Between the two frame plates of a 2.5 kg drone, which lie 20 mm apart, this part must carry a landing leg's load into both. With x measured outward from the craft's centreline and z from the lower plate's top face, both plates end at x 63.5, two M3 screws pass through everything into the leg's socket at x 57.5, y ±3.6, and the socket's toe comes up beside the lower plate to z 0 from x 63.8 outward. A hard landing pushes up with 250 N on the skid at x 119; there is room from a cable grommet at x 51.5 to the shell at x 67.5, and 6,000 pieces are needed a year.

The landing force tries to lever the socket off its two screws. What counts is how far outside the screws the socket's toe finds support. I let the foot of the block stand out to x 66.8, over the toe, which gives a lever of 9.3 mm. The screws then share 250 × 52.2/9.3 = 1,400 N. If the socket bore only on the plate's edge, the lever would be 6 mm and they would share 2,300 N.

The block is 20 mm high to fill the gap, and 14 mm wide. Its outer end slants 16° inward, so the top stops 2.4 mm inside the upper plate's edge. The inner end lies at x 51.8, clear of the grommet.

This needs no milling. I saw it from 6061 flat bar, one end on the slant, drill two 3.4 mm holes in a jig, then tumble and anodise it.

CAD program (FreeCAD, mm):

```python
"""Leg block. Stands between the plates over a leg's socket and leads the leg's moment into both"""

import math
import FreeCAD as App
import Part
from FreeCAD import Vector

M3_CLEAR = 3.4
FOOT_FLATS = 20
LEG_SCREWS = [(57.5, -3.6), (57.5, 3.6)]
LEG_BLOCK_IN, LEG_BLOCK_OUT, LEG_BLOCK_W, LEG_BLOCK_SLANT = 51.8, 66.8, 14, 16  # its foot stands out over the socket's toe

top = LEG_BLOCK_OUT - FOOT_FLATS * math.tan(math.radians(LEG_BLOCK_SLANT))
y = -LEG_BLOCK_W / 2
profile = Part.makePolygon([
    Vector(LEG_BLOCK_IN, y, 0),
    Vector(LEG_BLOCK_OUT, y, 0),
    Vector(top, y, FOOT_FLATS),
    Vector(LEG_BLOCK_IN, y, FOOT_FLATS),
    Vector(LEG_BLOCK_IN, y, 0),
])
block = Part.Face(profile).extrude(Vector(0, LEG_BLOCK_W, 0))
for sx, sy in LEG_SCREWS:
    block = block.cut(Part.makeCylinder(M3_CLEAR / 2, FOOT_FLATS, Vector(sx, sy, 0)))

result = block
Part.show(result)
```
